- Carries the thrust of a hydraulic rebar bender from piston to bending fork: 80 kN at peak, in compression. A 22 mm bar lies 7.5 mm under the rod's axis, so the thrust also tips the fork down. A slide under the fork, with its front edge at 159.5 mm, then bears on the tool's bed.
- All distances run forward from the piston's front face.
- Piston: a 20 mm socket, 11 deep, never parted from the rod; the face round it pushes.
- Fork: seats at 127.5 mm, with a 20 mm socket 25 deep that slides on by hand. An M5 screw from above locks it at 140.5 mm and reaches 11.4 mm into the rod.
- Bronze bush, rod seal and wiper, all for 28 mm f7, run on the stretch from 32 to 122 mm.
- Stroke 60 mm, up to 500 times a day. The front is out in the weather and concrete dust; the rear runs in oil.
- Quantity: 3,000 a year.

Seal and bush set the diameter at 28 mm, where 80 kN gives only 80,000 / 616 = 130 MPa. The bar's offset adds bending of at most 80 kN × 7.5 mm = 600 N m, or 600,000 / 2,155 = 278 MPa, which makes about 410 MPa. The shoulders are loaded harder. With edges broken, the front one bears on the fork over 223 mm², or about 360 MPa on average. At full stroke it stands 95 mm ahead of the bush's rear end and 32 mm behind the slide's front edge, so it passes on 600 × 95 / 127 = 449 N m. That adds 449,000 / 1,206 = 372 MPa at its lower edge: about 730 MPa in all. So I turn the rod from 42CrMo4, quenched and tempered to a yield of at least 750 MPa; at peak thrust that edge has little to spare.

Both ends are 1 mm shorter than their sockets. The thrust therefore goes through the shoulders and never through the end faces. Each end has a rounded undercut at its shoulder, which lets the grinding wheel run out and the mating part seat flat.

Grit on the exposed stretch would score soft steel and then cut the seal. The running surface is induction hardened, ground 0.04 mm under size and hard chromed back up to it. The ends stay bare, so plating doesn't alter their fits: 20.05 mm for the press, 19.96 mm for the fork.

The M5 thread is 14 mm deep, so the locking screw clamps before it bottoms. A centre in each end carries the rod for grinding.

The model, in OpenSCAD:

```openscad
// Piston rod. Origin at the shoulder on which the piston pushes; its seat is pressed into the piston, H7/u6
// Forward, toward the fork, is -z; the tool's top, where the locking screw enters, is -x.

$fn = 96;
eps = 0.01;

X_FORK = 161;
X_CYLINDER = 224;
FORK_SCREW_X = -15;
SOCKET_D = 20;
SOCKET_L = 25;
SPOT_FACE = 2;
ROD_THREAD = 14;
ROD_D = 28;
STROKE = 60;
SPIGOT_L = 2.5;
PISTON_L = 16.5;
BORE_L = SPIGOT_L + STROKE + PISTON_L;
ROD_SEAT_D = SOCKET_D + 0.05;
ROD_SEAT_L = 10;
CENTRE_D = 3;
ROD_FIT = 0.02;
ROD_CHROME = 0.02;  // the rod is drawn as ground, smaller by its plating
X_PISTON = X_CYLINDER + BORE_L - PISTON_L;
PITCH = 0.8;  // M5

ROD_SHOULDER = X_FORK - SPOT_FACE - X_PISTON;
ROD_TIP = ROD_SHOULDER - SOCKET_L + 1;
ROD_SCREW = X_FORK + FORK_SCREW_X - X_PISTON;

pin = SOCKET_D / 2 - ROD_FIT;
rod = ROD_D / 2 - ROD_FIT - ROD_CHROME;
seat = ROD_SEAT_D / 2;

function reverse(points) = [for (i = [len(points) - 1 : -1 : 0]) points[i]];

// The points (radius, z), from the shoulder outwards, of a grinding undercut on the seat at that side of a shoulder.
function undercut(r, shoulder, side, fillet = 0.5) = [
    for (a = [0 : 7.5 : 90])
        [r - 0.6 + fillet * (1 - sin(a)), shoulder + side * fillet * (1 - cos(a))],
    [r - 0.6, shoulder + side * 1.2],
    [r, shoulder + side * 3]
];

// A drilled hole with its point, up along z.
module drill(d, depth, angle = 140) {
    rotate_extrude()
        polygon([[0, 0], [d / 2, 0], [d / 2, depth], [0, depth + d / 2 / tan(angle / 2)]]);
}

// A blind thread, plain at its major diameter, over a core hole three pitches deeper.
module tap(d, depth) {
    drill(d - PITCH, depth + 3 * PITCH);
    cylinder(d = d, h = depth);
}

module ram() {
    rotate_extrude()
        polygon(concat(
            [[0, ROD_TIP], [pin - 1, ROD_TIP], [pin, ROD_TIP + 1]],
            reverse(undercut(pin, ROD_SHOULDER, -1)),
            [[rod - 0.5, ROD_SHOULDER], [rod, ROD_SHOULDER + 1.5], [rod, -0.3], [rod - 0.3, 0]],
            undercut(seat, 0, 1),
            [[seat, ROD_SEAT_L - 1], [seat - 0.4, ROD_SEAT_L], [0, ROD_SEAT_L]]
        ));
}

difference() {
    ram();

    translate([-SOCKET_D / 2, 0, ROD_SCREW])
        rotate([0, 90, 0])
            tap(5, ROD_THREAD);

    // centres for grinding
    translate([0, 0, ROD_TIP - eps])
        drill(CENTRE_D, eps, 60);
    translate([0, 0, ROD_SEAT_L + eps])
        rotate([180, 0, 0])
            drill(CENTRE_D, eps, 60);
}
```
